- Links both drive units of a robot and lets them rise and fall together by 5 mm. It must keep the robot level when load shifts 26 N from one wheel to the other.
- Datum: floor under the axle; x rearward, y across, z up.
- Drive units: flat faces at x −30; M6 at y ±147 and ±169, 5 mm dowels at y ±158, all at z 30 and 70.
- Pivots: 8 mm shoulder screws at x −125, z 32, in blocks whose outer faces are at y ±190.5. Flanged bushes, 10 mm outside, flange 1 mm.
- Travel limit: 8 mm shoulder screws at x −125, z 68, stop the drop.
- Wheels: 100 mm across, inner faces at y ±203.
- Motor leads come forward at y ±9 and ±27, z 50, plugs fitted.
- A plate lies at z 86.
- 150 a year.

One U of 5 mm aluminium 5052 spans the gap between the wheels. Its 60 mm high web joins the drive units, and a leg runs forward to each pivot. The legs' outer faces at y ±197 stay 6 mm clear of the wheels.

With 26 N shifted between the wheels, the web carries about 3.6 N m of twist. Beside the leads' window 38 mm of its height is left: 3,600 x 5 / (38 x 5³ / 3) = 11 MPa, and the wheels move about 2 mm apart in height, so the robot stays nearly level.

The travel holes are 11 mm round 8 mm screws, 36 mm above the pivot. The 1.5 mm of play becomes 1.5 x 125 / 36 = 5.2 mm of drop at the wheels. A window of 84 x 22 mm passes the leads with their plugs.

After bending, both bush seats are reamed in one jig, so they share an axis. Each unit's lower dowel hole is reamed in the same jig and locates; the upper one is drilled 5.2 mm and only stops rotation.

The model, in FreeCAD:

```python
"""Drive arm."""

import FreeCAD as App
import Part
from FreeCAD import Vector

BOTH = (-1, 1)
CLEAR = {3: 3.2, 4: 4.5, 5: 5.5, 6: 6.6}
WHEEL_D = 100
AXLE_Z = WHEEL_D / 2
SLIP_FIT = 0.02
HOUSING_Y = 196
HOUSING_W = 60
HOUSING_UP = 30
HOUSING_SCREWS = [(way * 20, -along) for way in BOTH for along in (27, 49)]
HOUSING_DOWELS = [(way * 20, -38) for way in BOTH]
DOWEL_D = 5
DOWEL_FREE = 5.2  # of each pair of dowels one locates in a reamed hole; the other only clocks, in this wider one
ARM_L = 125
ARM_T = 5
ARM_BEND = 6.5
ARM_Y = 197
ARM_NOSE = 14
ARM_WINDOW = (84, 22)
PIVOT_Z = 32
TRAVEL_UP, TRAVEL_HOLE = 36, 11  # the travel screw stands above the pivot, in a wide hole of the arm
BUSH_D = 10
DRIVE_SCREWS, DRIVE_DOWELS = ([(way * (HOUSING_Y + along), AXLE_Z + up) for way in BOTH for up, along in spots] for spots in (HOUSING_SCREWS, HOUSING_DOWELS))  # y and z


def block(inset, r):
    """The arm's full block, inset at the web and the legs, with its two bends rounded to r."""
    x, y = -HOUSING_UP - inset, ARM_Y - inset
    end = -ARM_L - ARM_NOSE
    box = Part.makeBox(x - end, 2 * y, HOUSING_W, Vector(end, -y, AXLE_Z - HOUSING_W / 2))
    bends = [e for e in box.Edges if abs(e.CenterOfMass.x - x) < 0.01 and abs(e.Length - HOUSING_W) < 0.01]
    return box.makeFillet(r, bends)


def holes(plane, depth, *groups):
    """Round holes on plane; each group is (diameter, spots)."""
    way = plane.Rotation.multVec(Vector(0, 0, 1))
    return [Part.makeCylinder(d / 2, depth, plane.multVec(Vector(u, v, 0)), way) for d, spots in groups for u, v in spots]


arm = block(0, ARM_BEND + ARM_T).cut(block(ARM_T, ARM_BEND))
corners = [e for e in arm.Edges if abs(e.CenterOfMass.x + ARM_L + ARM_NOSE) < 0.01 and abs(e.Length - ARM_T) < 0.01]
arm = arm.makeFillet(10, corners)

side = App.Placement(Vector(0, ARM_Y, 0), App.Rotation(Vector(1, 0, 0), Vector(0, 0, 1), Vector(0, -1, 0)))
face = App.Placement(Vector(-HOUSING_UP - ARM_T, 0, 0), App.Rotation(Vector(0, 1, 0), Vector(0, 0, 1), Vector(1, 0, 0)))
cuts = holes(side, 2 * ARM_Y, (BUSH_D, [(-ARM_L, PIVOT_Z)]), (TRAVEL_HOLE, [(-ARM_L, PIVOT_Z + TRAVEL_UP)]))
cuts += holes(face, ARM_T, (CLEAR[6], DRIVE_SCREWS), (DOWEL_D + SLIP_FIT, DRIVE_DOWELS[::2]), (DOWEL_FREE, DRIVE_DOWELS[1::2]))

width, height = ARM_WINDOW
window = Part.makeBox(ARM_T, width, height, Vector(-HOUSING_UP - ARM_T, -width / 2, AXLE_Z - height / 2))
window = window.makeFillet(8, [e for e in window.Edges if abs(e.Length - ARM_T) < 0.01])  # the motors' leads and plugs pass here

result = arm.cut(cuts + [window]).removeSplitter()
Part.show(result)
```
